One internal gear a year is needed to turn a prosthetic wrist. It sits behind the wrist's rear bearing; distances run backward from that bearing's rear face. The hollow spindle ends 0.9 behind, 20 mm across, with four M2 threads on a 7.3 radius, and the gear must clamp the bearing's inner ring, 23.8 outside, without touching the outer one. A 17-tooth pinion, module 0.5, lies 13 mm off the axis, with teeth from 7.2 to 13.2. Its support bridge fills the middle from 4 backward and reaches 16.5 from the axis. The fixed motor plate begins at 12.5, the housing's bore is 39, and a slip ring of 8.5 passes through the centre. Tooth force is 150 N at the current limit, at up to 14 rpm.

An offset of 13 mm at module 0.5 means 52 teeth more than the pinion, so the ring has 69 and a ratio of 4.06.

The gear is a cup. Its web lies ahead of the pinion's bridge with 0.5 mm between them; the teeth stand behind, from 7 to 12. They overlap the pinion by 4.8 mm, and 150 / (4.8 × 0.5 × 0.43) = 145 MPa is the most they see, only at the current limit. Brass bears that, runs well against a steel pinion at this speed, and is easy to turn and shape.

Between web and teeth the bore opens to 36, so the shaping cutter runs out freely. The outside is 38.6, which leaves 0.2 to the housing and 1.4 mm of rim behind the tooth roots.

A 23.5 mm nose touches only the inner ring. A recess 1 mm deep takes the spindle's end with 0.1 to spare, so the four countersunk M2 screws pull the nose against the bearing. The centre is bored 9.5.

The model, in build123d:

```python
"""Wrist ring gear. Its z runs forward, and the rear bearing's rear face lies at z = -19."""

import math
from build123d import *

WRIST_TURNED = 13
CLEARANCE = {1.6: 1.8, 2: 2.4, 2.5: 2.9, 3: 3.4, 4: 4.5}
SUNK_HEAD = 2.24
LEAD = 0.3
SLIP = 0.04
DRILL_POINT = 0.3
BACKLASH = 0.12
WRIST_BACK = -19
WRIST_CUP = 39
NOSE_D = 23.5
WRIST_MODULE = 0.5
WRIST_RING_TEETH = 69
WRIST_TEETH_Z = (-31, -26)
GEAR_SCREW_R = 7.3
WRIST_WEB_Z = -22.5
CUT = Mode.SUBTRACT


def polar(r, angle, centre=(0, 0)):
    return centre[0] + r * math.cos(math.radians(angle)), centre[1] + r * math.sin(math.radians(angle))


def spaced(count, start=0):
    return [start + 360 * k / count for k in range(count)]


def facing(at, out):
    """A place on a face, with its z out of the face."""
    return Location(Plane(at, z_dir=out))


def circle_of(r, angles, z, way=1):
    return [facing((*polar(r, a), z), (0, 0, way)) for a in angles]


def chained(arcs):
    """The face inside a row of corners and three-point arcs, joined by straight lines."""
    edges = []
    for arc, following in zip(arcs, arcs[1:] + arcs[:1]):
        if len(arc) == 3:
            edges.append(Edge.make_three_point_arc(*arc))
        if (following[0] - arc[-1]).length > 1e-6:
            edges.append(Edge.make_line(arc[-1], following[0]))
    return Face(Wire(edges))


def outline(*corners):
    """A sketch through corners (x, y), or (x, y, radius) where they are rounded."""
    arcs = []
    for k, corner in enumerate(corners):
        p = Vector(corner[:2])
        u, v = ((Vector(corners[i % len(corners)][:2]) - p).normalized() for i in (k - 1, k + 1))
        if len(corner) == 2:
            arcs.append([p])
            continue
        r, half = corner[2], math.acos(u.dot(v)) / 2
        arcs.append([p + u * (r / math.tan(half)), p + (u + v).normalized() * (r / math.sin(half) - r), p + v * (r / math.tan(half))])
    return chained(arcs)


def slab(sketch, low, high, plane=Plane.XY, mode=Mode.ADD):
    """Extrudes a sketch between two heights above a plane."""
    extrude(plane.offset(low) * sketch, high - low, dir=plane.z_dir, mode=mode)


def turned(*corners, mode=Mode.ADD):
    """Revolves a half section about z: corners (diameter, z), or (diameter, z, chamfer)."""
    points = []
    for k, corner in enumerate(corners):
        before, p, after = (Vector(c[0] / 2, 0, c[1]) for c in (corners[k - 1], corner, corners[(k + 1) % len(corners)]))
        points += [p + (q - p).normalized() * corner[2] for q in (before, after)] if len(corner) == 3 else [p]
    revolve(Face(Wire.make_polygon(points)), Axis.Z, mode=mode)


def hollowed(places, section):
    tool = Solid.revolve(Face(Wire.make_polygon([(d / 2, 0, z) for d, z in section])), 360, Axis.Z)
    add([place * tool for place in places], mode=CUT)


def drilled(places, d, depth, point=False, sunk=0, above=0):
    """Holes into a face; sunk: the size of the ISO 10642 screw whose head they take."""
    head = SUNK_HEAD * sunk
    mouth = [(0, above), (head + 2 * above, above), (d, (d - head) / 2)] if sunk else [(0, above), (d, above)]
    hollowed(places, [*mouth, (d, -depth), (0, -depth - DRILL_POINT * d * point)])


def cleared(places, size, depth, sunk=False, above=0):
    drilled(places, CLEARANCE[size], depth, sunk=size * sunk, above=above)


def half_tooth(module, count, r, backlash=BACKLASH, shift=0):
    """Half the angle that a 20 degree involute tooth fills at a radius."""
    pitch, angle = module * count / 2, math.radians(20)
    roll = math.acos(min(pitch * math.cos(angle) / r, 1))
    return math.degrees((math.pi / 2 + 2 * shift * math.tan(angle) - backlash) / count + math.tan(angle) - angle - math.tan(roll) + roll)


def wrist_ring_teeth():
    """The hole of the internal gear, with a gap on +x."""
    flank = [WRIST_MODULE * (WRIST_RING_TEETH / 2 + h) for h in (-0.8, -0.1, 0.6, 1.25)]
    return [polar(r, a + way * half_tooth(WRIST_MODULE, WRIST_RING_TEETH, r, -BACKLASH)) for a in spaced(WRIST_RING_TEETH) for way in (-1, 1) for r in flank[::-way]]


def wrist_ring_blank():
    (low, high), bore, relief, d = WRIST_TEETH_Z, WRIST_MODULE * (WRIST_RING_TEETH - 2), WRIST_MODULE * (WRIST_RING_TEETH + 3), WRIST_CUP - 0.4
    with BuildPart() as blank:  # the tool that cuts the teeth runs out into the relief
        turned((bore, low), (d, low, LEAD), (d, WRIST_BACK - 0.6, LEAD), (NOSE_D, WRIST_BACK - 0.6), (NOSE_D, WRIST_BACK), (20 + SLIP, WRIST_BACK), (20 + SLIP, WRIST_BACK - 1), (9.5, WRIST_BACK - 1),
               (9.5, WRIST_WEB_Z), (relief, WRIST_WEB_Z), (relief, high), (bore, high))
    return blank.part


(low, high), blank = WRIST_TEETH_Z, wrist_ring_blank()
with BuildPart() as gear:
    add(blank)
    cleared(circle_of(GEAR_SCREW_R, spaced(4, WRIST_TURNED), WRIST_WEB_Z, -1), 2, 3, sunk=True)
    slab(outline(*wrist_ring_teeth()), low, high + 0.5, mode=CUT)

result = gear.part
```
